- Clamps a pair of thrust bearings into the worm block of a camera head's drive. Datum: the worm's axis.
- Bearings: outer rings Ø17 outside, Ø13.6 inside. They stand 0.4 mm proud of the block's face.
- The inner rings and a lock nut of Ø11.6 turn in the middle and must not be touched.
- Block: two tapped M3 holes, 11.5 mm from the axis on opposite sides, thread 7 deep.
- Each screw is tightened to 1 N m, about 1,700 N. The worm pushes with up to 430 N.
- It must stay elastic, or the clamping force fades.
- Greasy, indoors. Two per head, so 4,000 a year.

The screws load this plate far more than the worm does. It bridges the proud rings, so tightening bends it about the middle. Each screw's 1,670 N acts about 6.6 mm outside the centre of the ring's half-circle of pressure, which makes 11 N m.

The plate is 26 mm wide there, less a 14 mm bore: 12 mm carries the load. At 4 mm thick the stress is 11,000/(12 × 4²/6) = 340 MPa, just inside the 355 MPa of S355. At 3 mm it would be over 600 MPa. The margin is thin, so the tightening torque matters.

The Ø14 bore clears the nut and bears on the outer ring only. The outline is a rounded lozenge, wide at the bore and narrow at the screws. It is laser-cut flat and zinc-plated.

CAD program (build123d, mm):

```python
"""Retainer."""

import math
from build123d import *

CLEAR = {3: 3.4, 4: 4.5, 5: 5.5}
RETAINER_T = 4
RETAINER_BORE = 14
RETAINER_REACH = 11.5


def tan(degrees):
    return math.tan(math.radians(degrees))


def polar(r, degrees, centre=(0, 0)):
    return centre[0] + r * math.cos(math.radians(degrees)), centre[1] + r * math.sin(math.radians(degrees))


def ring(r, count, first=0):
    return [polar(r, first + k * 360 / count) for k in range(count)]


def corners(points):
    """Each corner as (place, radius, way in, way out, turn in radians)."""
    spots = [Vector(p[0], p[1]) for p in points]
    for k, p in enumerate(points):
        a, b = (spots[k] - spots[k - 1]).normalized(), (spots[(k + 1) % len(spots)] - spots[k]).normalized()
        yield spots[k], p[2] if len(p) > 2 else 0, a, b, math.atan2(a.cross(b).Z, a.dot(b))


def inset(points, by, least=0.5):
    """The outline moved inward, with concentric corners."""
    moved = []
    for spot, r, a, b, turn in corners(points):
        p = spot + Vector(-a.Y - b.Y, a.X + b.X) * (by / (1 + a.dot(b)))
        moved.append((p.X, p.Y, max(r - math.copysign(1, turn) * by, least) if r else 0))
    return moved


def rim(points):
    """The closed wire of an outline."""
    ends, edges = [], []
    for spot, r, a, b, turn in corners(points):
        reach = r * math.tan(abs(turn) / 2)
        middle = spot + (b - a).normalized() * r * (1 / math.cos(turn / 2) - 1) if reach > 1e-6 else None
        ends.append((spot - a * reach, middle, spot + b * reach))
    for (start, middle, end), after in zip(ends, ends[1:] + ends[:1]):
        if middle is not None:
            edges.append(Edge.make_three_point_arc(start, middle, end))
        if (after[0] - end).length > 1e-6:
            edges.append(Edge.make_line(end, after[0]))
    return Wire(edges)


def sketch(points, z=0, plane=Plane.XY):
    return plane.offset(z) * Face(rim(points))


def prism(points, z0, z1, draft=0, plane=Plane.XY):
    """The outline at z0 drawn to z1, narrowing by the draft."""
    if not draft:
        return Solid.extrude(sketch(points, z0, plane), plane.z_dir * (z1 - z0))
    narrow = inset(points, abs(z1 - z0) * tan(draft), 0.2)
    return Solid.make_loft([plane.offset(z0) * rim(points), plane.offset(z1) * rim(narrow)], ruled=True)


def turned(profile, plane=Plane.XY, at=(0, 0), angle=360):
    """A profile of (r, z) corners revolved about the plane's normal."""
    return plane * (Pos(*at) * Solid.revolve(sketch(profile, 0, Plane.XZ), angle, Axis.Z))


def pegs(d, z0, z1, spots=((0, 0),), draft=0, plane=Plane.XY):
    """Round bosses or holes, d across at z0 and narrowing toward z1."""
    far = d / 2 - abs(z1 - z0) * tan(draft)
    return [turned([(0, z0), (d / 2, z0), (far, z1), (0, z1)], plane, spot) for spot in spots]


def join(*bodies, mode=Mode.ADD):
    add([s for body in bodies for s in (body if isinstance(body, list) else [body])], mode=mode)


def cut(*tools):
    join(*tools, mode=Mode.SUBTRACT)


RETAINER = [(17.2, 0, 4.3), (0, 19.9, 13), (-17.2, 0, 4.3), (0, -19.9, 13)]
RETAINER_HOLES = [(0, 0, RETAINER_BORE), *((*p, CLEAR[3]) for p in ring(RETAINER_REACH, 2))]


def sheet_holes(holes, z0, z1, plane=Plane.XY):
    return [prism(h, z0, z1, plane=plane) if isinstance(h, list) else pegs(h[2], z0, z1, [h[:2]], plane=plane)[0] for h in holes]


with BuildPart() as plate:
    extrude(sketch(RETAINER), RETAINER_T, dir=(0, 0, 1))
    cut(sheet_holes(RETAINER_HOLES, 0, RETAINER_T))

result = plate.part
```
